A grab squeezes film-wrapped bales between two open paddles. This piece is the horizontal bar across the middle of one paddle.

From its middle, the paddle's two upright side tubes have their axes at ±685. They are 76.1 outside. At ±430 stand the arms that carry the paddle. Short tubes, also 76.1, meet the bar there from above and below and pass its load to them. The arms' edges lie 38 behind the bar's axis and the bale's face 38 in front.

On an uneven bale this bar alone may take the full squeeze of 75 kN, spread between the arms. It must have no edge that could cut film. Everything around it is welded. 50 a year, outdoors.

The space between bale and arms allows 76, and a round bar spares the film, so a 76.1 tube fills it and lies flush with its neighbours.

The wall follows from the load. Spread over the 860 between the arms, 75 kN bends the bar with 75 × 0.86 / 8 = 8.1 kN m. With a wall of 12.5 the section modulus is 34,500 mm³ and the stress 235 MPa, which leaves 1.5 to the yield of S355.

The tube is sawn to 1,330, and each end is notched with a 76.2 hole saw to sit on the side tubes. Run out in full, such a saddle would end in feather edges that burn away in the weld. The ends therefore stop 20 short of the side tubes' axes and stay blunt.

The model, in build123d:

```python
"""Middle rung. X runs along the bar from the axis of one side tube, so the bar's middle is at x = 685; Z is up."""

from build123d import *

TUBE_D, TUBE_WALL = 76.1, 12.5  # one rung alone bears the whole clamp along its span, at 235 MPa
RUNG_L = 1000
LOOP_OUT = 185
MID_RUNG_L = RUNG_L + 2 * LOOP_OUT
COPE_D = 76.2  # hole saw for the saddles on the paddle tubes
COPE_EAR = 20


def tube_section(d, wall, start):
    with BuildSketch(Plane.YZ.offset(start)) as section:
        Circle(d / 2)
        Circle(d / 2 - wall, mode=Mode.SUBTRACT)
    return section.sketch


length = MID_RUNG_L
far_d = COPE_D
far_ear = COPE_EAR

with BuildPart() as tube:
    extrude(tube_section(TUBE_D, TUBE_WALL, COPE_EAR), amount=length - COPE_EAR - far_ear)
    Hole(COPE_D / 2)
    if far_d:
        with Locations((length, 0)):
            Hole(far_d / 2)

result = tube.part
```
